The operator watches the print through this door and takes the finished part out through it. All positions are from the lower left corner of the opening, 370 wide and 395 high.

- It closes flush with the frame's front face. The 30 x 30 corner brackets in the opening's two lower corners stop it; their front edges lie 4 mm behind that face, so the door has to be 4 mm thick.
- Two surface hinges on the left: M4 holes 12 mm in, at heights 36, 64, 331 and 359. It swings 180 degrees by hand.
- A 6 mm magnet on the right post, at (357, 48), faces the door from 8.5 mm behind the frame's front face. It has to find steel there. A second steel M6 x 8 screw sits in the door at (357, 348), with no magnet behind it.
- A pull handle with two 2.9 mm screws, 64 apart, centred at (338, 198.5).
- Chamber air up to 45 °C, room at 25 °C.
- One per machine, 50 a year.

Clear, light and cheap in small numbers points to acrylic sheet, cut by laser, which also leaves a clean edge. At 4 mm thick the door weighs 366 x 391 x 4 x 1.19e-6 = 0.68 kg; glass of that thickness would weigh twice as much and is harder to drill.

The door is 366 x 391 mm, which leaves 2 mm on every side of the opening. Warming by 20 °C lengthens it by about 0.5 mm, so it can't jam. Between the outer hinge screws it grows about 0.45 mm, which the 4.5 mm holes for M4 screws take up.

Acrylic isn't magnetic, so a 6.6 mm hole at (357, 48) takes a steel M6 x 8 screw, whose tip stops 0.5 mm short of the magnet. A second 6.6 mm hole lies 300 mm above it. Two 3.4 mm holes take the handle's screws from behind. Corners are rounded to 2 mm.

CAD program (FreeCAD, mm):

```python
"""Door. Its origin is the middle of its lower edge, at (185, 2) from the opening's lower left corner; its outer face is at z = 4.
In the sketch x counts from the middle and y from the floor, so that the opening's corner is at (-185, 85)."""

import FreeCAD as App
import Part
from FreeCAD import Vector

BOTH = (-1, 1)
CLEAR = {3: 3.4, 4: 4.5, 5: 5.5, 6: 6.6, 8: 9, 12: 13}  # clearance holes
WIDTH = 430  # across and deep
BAR = 30  # slotted profile 30 x 30, slot 8
MID = (WIDTH - BAR) / 2
DOOR_T = 4
DOOR_W, DOOR_LOW, DOOR_HIGH = 366, 87, 478
DOOR_HINGE = dict(span=46, length=48, leaf=4, hole_out=13.5, hole_along=14)
DOOR_AXIS_X, DOOR_HINGE_Z = -MID + DOOR_HINGE["hole_out"], (135, 430)
DOOR_HINGE_HOLES = [(DOOR_AXIS_X + DOOR_HINGE["hole_out"], z + s * DOOR_HINGE["hole_along"]) for z in DOOR_HINGE_Z for s in BOTH]
GRIP_AT = (153, 283.5)
GRIP_SCREW = 32
DOOR_STRIKES = [(172, 133), (172, 433)]


def circles(points, d):
    """Holes through the door."""
    return [Part.makeCylinder(d / 2, DOOR_T + 2, Vector(x, y, -1)) for x, y in points]


def shifted(points, by):
    return [(x + by[0], y + by[1]) for x, y in points]


door = Part.makeBox(DOOR_W, DOOR_HIGH - DOOR_LOW, DOOR_T, Vector(-DOOR_W / 2, DOOR_LOW, 0))
door = door.makeFillet(2, [e for e in door.Edges if e.BoundBox.ZLength > DOOR_T / 2])

holes = circles(DOOR_HINGE_HOLES, CLEAR[4])
holes += circles(DOOR_STRIKES, CLEAR[6])
holes += circles(shifted([(0, s * GRIP_SCREW) for s in BOTH], GRIP_AT), CLEAR[3])
door = door.cut(holes)

# y counts from the floor, and the panel's origin is its lower edge
result = door.translated(Vector(0, -DOOR_LOW, 0))
Part.show(result)
```
